- Closes the pocket behind a wheel motor, where a circuit board reads the shaft's angle from a magnet.
- Pocket (its axis is the datum): 50 mm across, in a flat face 108 mm across.
- The face has four M3 threads, equally spaced on a 58 mm circle.
- A rubber seal, 0.8 mm thick as fitted, lies between face and cap.
- The board sits 13 mm behind the cap; its sensor must not be disturbed.
- A damper's eye begins 55 mm from the axis.
- It meets stones, mud and wet grass, and comes off for service.
- A year's need is 20.

A flat disc is all that this opening asks for. I choose stainless 304: it resists stones and wet without a coating, and in sheet form it is only weakly magnetic, so it leaves the angle sensor alone.

The diameter is 66 mm. That gives an 8 mm sealing land round the pocket, with the screws in its middle, and stays far from the damper. At 2 mm the disc is stiff enough to press on the rubber between screws that stand 41 mm apart. Four 3.4 mm holes clear the M3 screws. The disc is laser-cut and then tumbled, so that its edge doesn't cut the rubber or a hand.

CAD program (CadQuery, mm):

```python
"""Hub cap."""

import cadquery as cq

CLEAR = {3: 3.4, 4: 4.5, 5: 5.5, 6: 6.6, 8: 9}  # ISO 273 medium
CAP_D, CAP_THICK, CAP_CIRCLE = 66, 2, 58

cap = (
    cq.Workplane("XY")
    .circle(CAP_D / 2)
    .polarArray(CAP_CIRCLE / 2, 0, 360, 4)
    .circle(CLEAR[3] / 2)
    .extrude(CAP_THICK)
)

result = cap
```
